The output shaft of a micro servo carries the horn and turns the position sensor. Datum: top face of the lower bearing.

- Bearings: 4 × 7 × 2 below; 6 × 9 × 2.5 above, underside at 5.5, fitted from the horn's end. Their inner rings are Ø4.9 and Ø6.9 outside.
- Driving pinion: 8 teeth, module 0.3, 20°, shifted +0.5, at 5.52 mm, from 0.15 to 3.15. Ratio 29 : 8.
- That pinion's wheel, radius 3.5, turns on the same axis from 3.15 to 4.45 and must clear the shaft.
- The gear's room is Ø9.3.
- Horn: 25-tooth spline, Ø5.9, M2.5 centre screw; the case ends at 8.9.
- Sensor: a D-shaped socket, Ø1.58 with its flat 0.54 from the axis, from −6.1 to −2.7.
- Load: 0.38 N m, with 38 N sideways at the horn.
- No cutter at the maker's ends so fine a spline at a shoulder.
- 20,000 a year.

The spline settles the process. It cannot be cut here, so the shaft is metal-injection-moulded in stainless 420 with the spline formed by a slide. The gear is then hobbed and induction-hardened, and the journals and tail are ground.

The wheel needs room, so the shaft narrows to Ø3 above its gear. This is the weakest section that the horn's torque passes: 16 × 380 / (π × 3³) = 72 MPa. The 38 N at the horn and the 93 N on the gear's teeth also bend it, at worst by 94 + 102 = 196 N mm, or 32 × 196 / (π × 3³) = 74 MPa. Together that is √(74² + 3 × 72²) = 145 MPa, and even annealed 420 yields only at about 345 MPa. Both ends of the waist have R0.5 fillets.

The gear has 29 teeth, Ø8.9 over the tips and 2.7 mm wide. A Ø4.8 step rests on the lower bearing's inner ring. A Ø6.6 collar stops 0.15 mm short of the upper bearing, which keeps the shaft in without clamping it. The journals are Ø3.99 and Ø5.99, so both bearings slide on, the upper one over the spline.

The tail is Ø1.6 with a flat at 0.55, 0.02 mm tight in the sensor. The M2.5 thread is 4.5 mm deep.

CAD program (FreeCAD, mm):

```python
"""Output shaft. Spline, bearing land, waist, output gear, journal and the tail that turns the potentiometer.

The horn's end is up. z = 0 lies 16.5 below the brief's datum, which is at DECK_TOP.
"""

import math
import FreeCAD as App
import Part
from FreeCAD import Vector

MODULE, PRESSURE_ANGLE = 0.3, 20


class Teeth:
    """Involute spur teeth. Shift and topping are in modules; topping is taken off the tips."""

    def __init__(self, count, shift, topping=0, backlash=0.01):
        self.count = count
        self.shift = shift
        self.topping = topping
        self.backlash = backlash  # taken off each tooth

    @property
    def pitch_r(self):
        return MODULE * self.count / 2

    @property
    def tip_r(self):
        return self.pitch_r + MODULE * (1 + self.shift - self.topping)

    @property
    def root_r(self):
        return self.pitch_r + MODULE * (self.shift - 1.25)


LEAD_IN = 0.3
OUTPUT_GEAR = Teeth(29, -0.6, 0.05, backlash=0.015)


def involute(angle):
    return math.tan(angle) - angle


FLOAT = 0.15
DECK_TOP = 16.5
LOWER_BEARING = (4, 7, 2)
UPPER_BEARING = (6, 9, 2.5)
UPPER_BEARING_Z = 22
JOURNAL_D, LAND_D = LOWER_BEARING[0] - 0.01, UPPER_BEARING[0] - 0.01  # both inner rings slide on
SPLINE_TEETH, SPLINE_D, SPLINE_ROOT_D, SPLINE_LAND = 25, 5.9, 5.3, 0.14  # parallel, for a standard 25-tooth servo horn
SHAFT_TOP, SPLINE_Z, SPLINE_CHAMFER = 29.5, 25.7, 0.4
COLLAR_D, COLLAR_T, WAIST_D, WAIST_R = 6.6, 0.6, 3, 0.5
COLLAR_TOP = UPPER_BEARING_Z - FLOAT
OUTPUT_GEAR_Z, OUTPUT_FACE, STEP_D, JOURNAL_Z = 16.7, 2.7, 4.8, 14.2
TAIL_D = 1.6
TAIL_Z = 10.4
TAIL_FLAT = 0.55
TAIL_CHAMFER = 0.4
HORN_THREAD, HORN_PITCH, HORN_SINK_D = 2.5, 0.45, 3.3
HORN_THREAD_L, HORN_HOLE_L = 4.5, 5.8


def tooth_outline(teeth):
    """The outline of a gear, with a tooth on +X."""
    angle = math.radians(PRESSURE_ANGLE)
    base_r = teeth.pitch_r * math.cos(angle)
    thickness = MODULE * (math.pi / 2 + 2 * teeth.shift * math.tan(angle)) - teeth.backlash

    def half(r):
        return thickness / (2 * teeth.pitch_r) + involute(angle) - involute(math.acos(min(base_r / r, 1)))

    def at(r, turn):
        return Vector(r * math.cos(turn), r * math.sin(turn), 0)

    def flank(middle, side, radii):
        curve = Part.BSplineCurve()
        curve.interpolate([at(r, middle + side * half(r)) for r in radii])
        return curve.toShape()

    step, foot = 2 * math.pi / teeth.count, half(base_r)
    radii = [base_r + (teeth.tip_r - base_r) * share for share in (0, 0.1, 0.3, 0.6, 1)]
    edges = []
    for middle in (k * step for k in range(teeth.count)):
        edges.append(flank(middle, -1, radii))
        edges.append(Part.Arc(*(at(teeth.tip_r, middle + k * half(teeth.tip_r)) for k in (-1, 0, 1))).toShape())
        edges.append(flank(middle, 1, radii[::-1]))
        # The rounded root, from this tooth's base circle to the next one's
        heel = teeth.root_r - (base_r - teeth.root_r) / 3
        root = Part.BezierCurve()
        root.setPoles([at(base_r, middle + foot), at(heel, middle + foot), at(heel, middle + step - foot), at(base_r, middle + step - foot)])
        edges.append(root.toShape())
    return Part.Face(Part.Wire(edges))


def spline():
    """The splined end of the output shaft, chamfered at its top."""
    step = 2 * math.pi / SPLINE_TEETH
    tip, root = (SPLINE_LAND / d for d in (SPLINE_D, SPLINE_ROOT_D))
    corners = [(SPLINE_D / 2, -tip), (SPLINE_D / 2, tip), (SPLINE_ROOT_D / 2, step / 2 - root), (SPLINE_ROOT_D / 2, step / 2 + root)]
    points = [
        Vector(r * math.cos(k * step + turn), r * math.sin(k * step + turn), SPLINE_Z)
        for k in range(SPLINE_TEETH) for r, turn in corners
    ]
    teeth = Part.Face(Part.makePolygon(points + points[:1])).extrude(Vector(0, 0, SHAFT_TOP - SPLINE_Z))
    r = SPLINE_D / 2 - SPLINE_CHAMFER
    corner = [Vector(r, 0, SHAFT_TOP), Vector(r + 1, 0, SHAFT_TOP - 1), Vector(r + 1, 0, SHAFT_TOP)]
    chamfer = Part.Face(Part.makePolygon(corner + corner[:1])).revolve(Vector(0, 0, 0), Vector(0, 0, 1), 360)
    return teeth.cut(chamfer)


# No cutter here ends so fine a spline at a shoulder, so the shaft is metal-injection-moulded in stainless steel
land_r, journal_r, tail_r = LAND_D / 2, JOURNAL_D / 2, TAIL_D / 2
collar_z = COLLAR_TOP - COLLAR_T
gear_top = OUTPUT_GEAR_Z + OUTPUT_FACE
waist_r = WAIST_D / 2
fillet_x = waist_r + WAIST_R
fillet_mid = WAIST_R * (1 - math.sqrt(0.5))

below_waist = [
    (0, TAIL_Z), (tail_r - TAIL_CHAMFER, TAIL_Z), (tail_r, TAIL_Z + TAIL_CHAMFER), (tail_r, JOURNAL_Z),
    (journal_r - LEAD_IN, JOURNAL_Z), (journal_r, JOURNAL_Z + LEAD_IN), (journal_r, DECK_TOP),
    (STEP_D / 2, DECK_TOP), (STEP_D / 2, gear_top), (fillet_x, gear_top),
]
above_waist = [
    (fillet_x, collar_z), (COLLAR_D / 2, collar_z), (COLLAR_D / 2, COLLAR_TOP), (land_r, COLLAR_TOP),
    (land_r, SPLINE_Z - LEAD_IN), (SPLINE_D / 2 + 0.01, SPLINE_Z), (0, SPLINE_Z), (0, TAIL_Z),
]
waist_bottom = Vector(waist_r, 0, gear_top + WAIST_R)
waist_top = Vector(waist_r, 0, collar_z - WAIST_R)
profile = Part.Wire(
    Part.makePolygon([Vector(x, 0, z) for x, z in below_waist]).Edges
    + [
        Part.Arc(Vector(fillet_x, 0, gear_top), Vector(waist_r + fillet_mid, 0, gear_top + fillet_mid), waist_bottom).toShape(),
        Part.LineSegment(waist_bottom, waist_top).toShape(),
        Part.Arc(waist_top, Vector(waist_r + fillet_mid, 0, collar_z - fillet_mid), Vector(fillet_x, 0, collar_z)).toShape(),
    ]
    + Part.makePolygon([Vector(x, 0, z) for x, z in above_waist]).Edges
)
shaft = Part.Face(profile).revolve(Vector(0, 0, 0), Vector(0, 0, 1), 360)

gear = tooth_outline(OUTPUT_GEAR).extrude(Vector(0, 0, OUTPUT_FACE))
gear.translate(Vector(0, 0, OUTPUT_GEAR_Z))
shaft = shaft.fuse(gear).removeSplitter()
shaft = shaft.fuse(spline()).removeSplitter()

top, down = Vector(0, 0, SHAFT_TOP), Vector(0, 0, -1)
sink_depth = (HORN_SINK_D - HORN_THREAD) / 2  # 90 degrees
shaft = shaft.cut(Part.makeCylinder(HORN_THREAD / 2, HORN_THREAD_L, top, down))
shaft = shaft.cut(Part.makeCone(HORN_THREAD / 2, HORN_SINK_D / 2, sink_depth, Vector(0, 0, SHAFT_TOP - sink_depth)))
shaft = shaft.cut(Part.makeCylinder((HORN_THREAD - HORN_PITCH) / 2, HORN_HOLE_L, top, down))
shaft = shaft.cut(Part.makeBox(TAIL_D, TAIL_D, JOURNAL_Z - TAIL_Z, Vector(TAIL_FLAT, -TAIL_D / 2, TAIL_Z)))

result = shaft.removeSplitter()
Part.show(result)
```
